An air cylinder's slider must push a guided carriage to and fro over 250 mm without pulling it off its own rails. The slider's face has four M5 threads at 70 x 30 mm, 8.8 mm deep; the carriage plate, 15 mm thick, has a window of 112.4 x 56 mm with 9 mm corners centred on them, its long side along the travel, and the slider's face lies 4 mm inside the window's upper edge. The push reaches 483 N, nothing may stand out below the carriage plate, and 400 are needed a year.

The rails guide the carriage, so this piece may only push. I screw a flat plate to the slider and let its two ends bear on the ends of the window.

It is 112 mm long, which leaves 0.2 mm at each end: little enough not to knock on reversal. Across it is 50 mm wide, with 3 mm free on each side. In height it is held by nothing. The slider can therefore wander without loading the rails.

The ends taper to a flat of about 9 mm in the middle, with rounded shoulders. The push can then act some 5 mm off the plate's middle. With the slider wandered the full 3 mm sideways, that is at most 7.6 mm off the window's middle, which twists the carriage by 3.7 N m. A square end would foul the window's 9 mm corners; rounded to clear them, it could push up to 19 mm out, with 9 N m.

At 6 mm thick the ends see 483 / (9 x 6) = 9 MPa. The screw heads then end flush with the carriage plate's underside. Laser-cut S235 is accurate enough here, and zinc keeps the ends from rusting.

The part in CadQuery (millimetres):

```python
"""Fork driver."""

import cadquery as cq

CLEAR = {3: 3.4, 4: 4.5, 5: 5.5, 6: 6.6, 8: 9, 10: 11, 12: 13.5}  # ISO 273, medium
SLIDER_SCREWS = [(-35, -15), (-35, 15), (35, -15), (35, 15)]
DRIVER_HALF = 56
t = 6

outline = [
    (-DRIVER_HALF, -8),
    (-50, -25),
    (50, -25),
    (DRIVER_HALF, -8),
    (DRIVER_HALF, 8),
    (50, 25),
    (-50, 25),
    (-DRIVER_HALF, 8),
]

result = (
    cq.Workplane("XY")
    .polyline(outline)
    .close()
    .extrude(t)
    .edges("|Z and (<X or >X)")
    .fillet(20)
    .edges("|Z and (<Y or >Y)")
    .fillet(4)
    .faces(">Z")
    .workplane(origin=(0, 0, t))
    .pushPoints(SLIDER_SCREWS)
    .hole(CLEAR[5])
)
```
